On a robot leg, a servo lies on its side under an aluminium strip. Your piece ties the servo's outer ear to that strip.

Measure from the servo's output axis (y), x outward, z up. The ear's inner face is at y = 9, with holes at x = 34, z = ±5. Its two M3 screws end in a tapped bar, 16.4 mm long (along z), 6.4 mm wide and 3 mm thick, that must lie flat on your piece. The strip's underside is at z = 12.5 and has an M3 clearance hole at x = 39, y = 0.

The servo's case ends at x = 30.25, and the strip bends down at x = 46: stay between them. When the servo stalls at 1.08 N·m, this ear sees 22.5 N along z. Indoors, 600 a year.

Two faces at right angles, close together: a folded angle. The tapped bar reaches z = 8.2, so the flat must go on past that before the bend begins. Steel S355, 1.52 mm thick with a 1.6 mm inside radius, starts its bend at z = 9.4 and leaves 1.2 mm. A thick sheet with a wide bend would lift the bar off its seat.

The piece is 15 mm wide, from x = 30.6 to 45.6, which uses the room between case and strip bend. The ear flange narrows to 7 mm at its lower end, where only the second screw remains.

The 22.5 N acts about 8 mm from the strip screw: across the screw hole that gives 22.5 × 8.2 / (11.6 × 1.52² / 6) = 41 MPa, far below yield.

It is laser-cut and folded once. The ear holes are drilled afterwards, as they lie near the bend. Paint keeps off rust.

CAD program (build123d, mm):

```python
"""Servo angle. Joins the outer ear of the servo to the strip; drawn in the brief's axes, with the servo's output axis as Y."""

from build123d import *

SERVO_MID = 10
EAR_Z = 9
EAR_PITCH_X, EAR_PITCH_Y = 48, 10  # standard servo mounting pattern
EAR_FAR = SERVO_MID + EAR_PITCH_X / 2
EAR_YS = (-EAR_PITCH_Y / 2, EAR_PITCH_Y / 2)
M3_CLOSE = 3.2
M3_CLEAR = 3.4
LEG_T, BEND_R = 3.04, 3.8
STRIP_Z = 12.5
TAB_W = 7
TAB_END = -9
ANGLE_T, ANGLE_R = 1.52, 1.6
ANGLE_OUT = ANGLE_R + ANGLE_T
ANGLE_ROOT = EAR_Z - ANGLE_OUT
ANGLE_X0, ANGLE_W, ANGLE_END, ANGLE_SCREW_X = 30.6, 15, -5, 39


def angle_top_outline():
    with BuildSketch() as top:
        with Locations((ANGLE_X0, ANGLE_END)):
            Rectangle(ANGLE_W, ANGLE_ROOT - ANGLE_END, align=Align.MIN)
        fillet(top.vertices().group_by(Axis.Y)[0], 2)
        with Locations((ANGLE_SCREW_X, 0)):
            Circle(M3_CLEAR / 2, mode=Mode.SUBTRACT)
    return top.sketch


def angle_ear_outline():
    top, far = STRIP_Z - ANGLE_OUT, ANGLE_X0 + ANGLE_W
    with BuildSketch() as ear:
        Polygon((ANGLE_X0, top), (ANGLE_X0, TAB_END), (ANGLE_X0 + TAB_W, TAB_END), (ANGLE_X0 + TAB_W, 0),
                (far, top - 5), (far, top), align=None)
        fillet([v for v in ear.vertices() if v.Y < top - 1], 2)
    return ear.sketch


def fold(width, angle=90, thickness=LEG_T, radius=BEND_R):
    """A bend in sheet: its outer face starts at the origin, runs toward +x and turns down."""
    with BuildPart() as bend:
        with BuildSketch(Plane.YZ):
            Rectangle(width, thickness, align=(Align.CENTER, Align.MAX))
        revolve(axis=Axis((0, 0, -radius - thickness), (0, 1, 0)), revolution_arc=angle)
    return bend.part


with BuildPart() as angle:
    with BuildSketch(Plane.XY.offset(STRIP_Z)):
        add(angle_top_outline())
    extrude(amount=-ANGLE_T)
    add(Pos(ANGLE_X0 + ANGLE_W / 2, ANGLE_ROOT, STRIP_Z) * Rot(0, 0, 90) * fold(ANGLE_W, 90, ANGLE_T, ANGLE_R))
    with BuildSketch(Plane.XZ.offset(-EAR_Z)):
        add(angle_ear_outline())
    extrude(amount=ANGLE_T)
    with Locations(*[Pos(EAR_FAR, EAR_Z, z) * Rot(-90, 0, 0) for z in EAR_YS]):
        Hole(M3_CLOSE / 2, ANGLE_T)

result = angle.part
```
